This plate carries a drone's camera gimbal and floats on soft buffers, to keep rotor shake out of the picture. Positions are from its centre, angles from the aircraft's x axis.

- Eight buffers, 15 mm across with M4 threads: radius 100 mm, at 22.5° and every 45° on.
- Eight fixed posts, 8 mm thick, pass through it: radius 76 mm, at 0° and every 45° on. Rubber sleeves on them, 18 mm across, must stop the plate going up.
- Eight rubber bumpers, 12 mm across, stop it from below: radius 76 mm, at 22.5° and every 45° on.
- The gimbal's clamp, 72 mm across, hangs under the centre from M4 screws on a 31 mm radius, at 180°, 235°, 290° and 345°.
- An angled cable plug, 23 x 16 x 10 mm, passes the centre.

The plate moves 3 mm any way. Worst load: 13 kg and 38 N·m. Twenty a year.

Everything is a hole pattern in one plane, so I laser a flat plate. The load enters near the centre and leaves at the buffers and, in the worst case, mostly at the stops, so the plate works in bending. I take 4 mm 7075-T6 and cut no lightening holes. I estimate 170 MPa near the clamp, about a third of yield; that is still to be tested.

The post holes are 14 mm. That leaves 3 mm all round an 8 mm post, which is the travel asked, and is still smaller than the 18 mm sleeves that must catch the plate. Between them the metal stays whole where the bumpers strike.

The outline is a disc of 88 mm radius with eight rounded lobes of 12 mm radius, which carry the buffers and reach 112 mm. The valleys between are filleted to 6 mm. Screw holes are 4.5 mm and the centre hole is 30 mm for the plug.

The model, in CadQuery:

```python
"""Floating plate."""

import math
import cadquery as cq

CLEAR = {2.5: 2.9, 3: 3.4, 4: 4.5, 5: 5.5, 6: 6.6}
STAR_R, STAR_TIP, STAR_VALLEY = 100, 12, 88
CRADLE_POST_R = 76
POST_CLEAR = 14
FLOAT_HOLE = 30
FLOAT_T = 4
RELEASE_ANGLE = 35
RELEASE_BOLTS = 62
RELEASE_ANGLES = range(145, 311, 55)


def polar(r, angle):
    return r * math.cos(math.radians(angle)), r * math.sin(math.radians(angle))


def ring(d, count=4, start=45):
    return [polar(d / 2, start + 360 * k / count) for k in range(count)]


BUFFERS = ring(2 * STAR_R, 8, 22.5)
CRADLE_POSTS = ring(2 * CRADLE_POST_R, 8, 0)


def in_valley(edge):
    c = edge.Center()
    return abs(math.hypot(c.x, c.y) - STAR_VALLEY) < 0.01 and abs(c.y) > 1


def star(thickness):
    return (
        cq.Workplane("XY")
        .circle(STAR_VALLEY)
        .extrude(thickness)
        .polarArray(STAR_R - STAR_TIP, 22.5, 360, 8)
        .slot2D(4 * STAR_TIP, 2 * STAR_TIP)
        .extrude(thickness)
        .edges("|Z")
        .filter(in_valley)
        .fillet(6)
    )


plate = (
    star(FLOAT_T)
    .faces(">Z")
    .workplane(origin=(0, 0, 0))
    .pushPoints(CRADLE_POSTS)
    .hole(POST_CLEAR)
    .pushPoints(BUFFERS + [polar(RELEASE_BOLTS / 2, RELEASE_ANGLE + a) for a in RELEASE_ANGLES])
    .hole(CLEAR[4])
    .pushPoints([(0, 0)])
    .hole(FLOAT_HOLE)  # the command lead's plug passes here
)

result = plate
```
